- After a pipette has delivered, this tube moves down 2.2 mm as a second, larger piston. That stroke must push out at least 5 µL of air to clear the tip.
- Heights are from the middle of the O-ring that seals it, with the tube at rest. The ring is 1.8 × 1 mm, in a groove 3.42 mm across.
- Below the ring the tube runs in a hole of 2.1 mm, which ends at −5.1 mm.
- A PVDF cup is moulded round its upper end from 10.4 mm up. The cup's own guide for the metering piston starts at 13.4 mm.
- That piston, 1.01 mm across, moves inside the tube and must not touch it.
- Axial load: only the seal's friction. The ring is greased.
- Sample vapour, and 20 minutes at 121 °C.
- 50,000 a year.

At 1.8 mm across, the tube sweeps 2.54 mm² × 2.2 mm = 5.6 µL. Below 1.7 mm it would miss the 5 µL. The size also fits the O-ring, which the groove squeezes by 19%.

It is stainless capillary, ground and polished outside, because the O-ring slides on it. Steel also allows a thin wall and bears vapour and autoclave.

- **Bore:** 1.3 mm, which leaves 0.145 mm round the piston. The wall is 0.25 mm.
- **Length:** 16 mm, from −2.6 to 13.4 mm. At the end of its stroke the tube stops 0.3 mm above the bottom of the hole. Its top meets the cup's guide.
- **Lower end:** the outside narrows to 1.5 mm over the last 0.5 mm, to lead it into the O-ring. With a sharp end edge this would fall 0.08 mm short: in its groove the ring is open only 3.42 − 2 × 1 = 1.42 mm, so the edge would meet the rubber and could cut it. The end's outer edge therefore has a polished radius of 0.1 mm. The curve starts at 1.35 mm across, inside the ring's 1.42 mm, so the ring meets only a curve.
- **Groove:** 0.1 mm deep, 1.5 mm below the top. The cup's plastic fills it and cannot slide off. It lies far above the length on which the seal runs.

CAD program (CadQuery, mm):

```python
"""Blow-out tube, upright. Its lower end is at z = 0, which is -2.6 mm in the brief.

TUBE_Z, TUBE_TOP and CUP_Z are heights from a level 5.9 mm above the middle of the O-ring.
"""

import math
import cadquery as cq

TUBE_D, TUBE_BORE, TUBE_Z, TUBE_TOP = 1.8, 1.3, -8.5, 7.5
CUP_Z = 7
EDGE_R = 0.1  # polished, so that the lower end can't cut the O-ring


def pointed(d, point, end, groove=None):
    """Outline of a rod with a lead-in at one end, and perhaps a groove that anchors it in a moulding."""
    r, way = d / 2, math.copysign(1, end - point)
    anchor = [(r - cut, groove + way * z) for cut, z in ((0, -0.7), (0.1, -0.5), (0.1, 0.5), (0, 0.7))] if groove else []
    return (0, point), (r - 0.15, point), (r, point + way * 0.5), *anchor, (r, end), (0, end)


TUBE = pointed(TUBE_D, 0, TUBE_TOP - TUBE_Z, groove=CUP_Z - 1 - TUBE_Z)

tube = (
    cq.Workplane("XZ")
    .polyline(TUBE)
    .close()
    .revolve(360, (0, 0), (0, 1))
    .edges("<Z")
    .fillet(EDGE_R)
    .faces(">Z")
    .workplane(origin=(0, 0, 0))
    .hole(TUBE_BORE)
)

result = tube
```
